One end of a lifting beam needs a plate that joins it to two rail blocks on a column. Heights are from the beam's screw line, sideways positions from the rail. The blocks sit at −50 and −230 mm, each with four M8 threads on a 40 mm square. The beam's two side plates are 220 mm apart inside and 100 mm high; each is held by M8 screws at 0 and ±35 mm, 10 mm from the block faces. Two buffer bars are screwed on behind at +10 and −290 mm, with M8 screws at ±25 mm. Two M5 belt-tension bolts pass at ±70 mm, height −55. The beam's overhang loads each block with up to 5 kN sideways. The plate moves with the lift, so mass counts; 30 a year.

I mill it from 20 mm 6061 plate. That thickness centres the side plates' M8 threads in the edges, 10 mm from the block faces, and leaves metal on both sides of them.

The top part is 220 mm wide to fill the space between the side plates, and reaches from +50 to −155 mm. Below that only the lower block and one buffer bar need support, so the plate narrows to a 70 mm tail down to −305. The two cut-outs save 2 x 75 x 150 x 20 mm, or 1.2 kg.

The tail's root is the section to check. 5 kN at the lower block acts 75 mm below it, which gives 375 N m on 20 x 70² / 6 = 16 300 mm³, or 23 MPa. The inner corners have a 10 mm radius, which suits a cutter and spares the root a notch.

Block, bar and tension screws have plain clearance holes.

The part in OpenSCAD (millimetres):

```openscad
// Near carriage.

$fn = 96;
eps = 0.01;

COLUMN_W = 220;
RAIL_30_BX = 40;
RAIL_30_BY = 40;
BUFFER_BAR_DX = 50;
BUFFER_BAR_ZS = [2135, 2435];
SLOT_MODULE = 40;  // 40 series, slot 8
BEAM_Z = 2405;
FASCIA_Z = BEAM_Z + SLOT_MODULE / 2;

CARRIAGE_W = COLUMN_W;
CARRIAGE_T = 20;
CARRIAGE_SHORT = 2270;
CARRIAGE_TOP = 2475;
CARRIAGE_BLOCKS = [2195, 2375];
CARRIAGE_JACKS = 140;

// carries the near side's lower block
CARRIAGE_TAIL_W = 70;
CARRIAGE_TAIL_LOW = 2120;
CARRIAGE_TAIL_R = 10;

CHEEK_H = 100;
CHEEK_PITCH = 35;
DRIVE_PLATE_T = 10;

// M8 and M5
PITCH_8 = 1.25;
TAP_DRILL_8 = 6.8;
CLEAR_5 = 5.5;
CLEAR_8 = 9;

// The corners of a rectangle about (x, y); a pair if one side is 0.
function grid(dx, dy, x = 0, y = 0) = [
    for (i = dx == 0 ? [0] : [-1, 1], j = dy == 0 ? [0] : [-1, 1])
        [x + i * dx / 2, y + j * dy / 2]
];

CARRIAGE_SCREWS = [for (z = CARRIAGE_BLOCKS) each grid(RAIL_30_BY, RAIL_30_BX, y = z - FASCIA_Z)];
BUFFER_BAR_SCREWS = [for (z = BUFFER_BAR_ZS) each grid(BUFFER_BAR_DX, 0, y = z - FASCIA_Z)];
CHEEK_END_SCREWS = [for (k = [-1, 0, 1]) [0, k * CHEEK_PITCH]];
JACK_AT = -(CHEEK_H + DRIVE_PLATE_T) / 2;

// Cutters that go down from z = 0.
module holes(points, d, depth) {
    for (p = points)
        translate([p[0], p[1], -depth])
            cylinder(d = d, h = depth + eps);
}

// Blind M8 threads, drilled three pitches deeper.
module tapped_8(points, depth) {
    holes(points, 8, depth);
    holes(points, TAP_DRILL_8, depth + 3 * PITCH_8);
}

module carriage_body(low) {
    difference() {
        translate([-CARRIAGE_W / 2, low - FASCIA_Z, 0])
            cube([CARRIAGE_W, CARRIAGE_TOP - low, CARRIAGE_T]);
        translate([0, 0, CARRIAGE_T])
            holes(concat(CARRIAGE_SCREWS, BUFFER_BAR_SCREWS), CLEAR_8, CARRIAGE_T + eps);
        for (s = [-1, 1])
            translate([s * CARRIAGE_W / 2, 0, CARRIAGE_T / 2])
                rotate([0, s * 90, 0])
                    tapped_8(CHEEK_END_SCREWS, 21);
    }
}

TAIL_CUTS = grid(CARRIAGE_TAIL_W + CARRIAGE_W / 2, 0, y = CARRIAGE_SHORT - CARRIAGE_W / 2 - FASCIA_Z);

module plate() {
    difference() {
        carriage_body(CARRIAGE_TAIL_LOW);
        for (p = TAIL_CUTS)
            translate([p[0], p[1], -eps])
                linear_extrude(CARRIAGE_T + 2 * eps)
                    offset(r = CARRIAGE_TAIL_R)
                        square([CARRIAGE_W / 2 - 2 * CARRIAGE_TAIL_R, CARRIAGE_W - 2 * CARRIAGE_TAIL_R], center = true);
        translate([0, 0, CARRIAGE_T])
            holes(grid(CARRIAGE_JACKS, 0, y = JACK_AT), CLEAR_5, CARRIAGE_T + eps);
    }
}

plate();
```
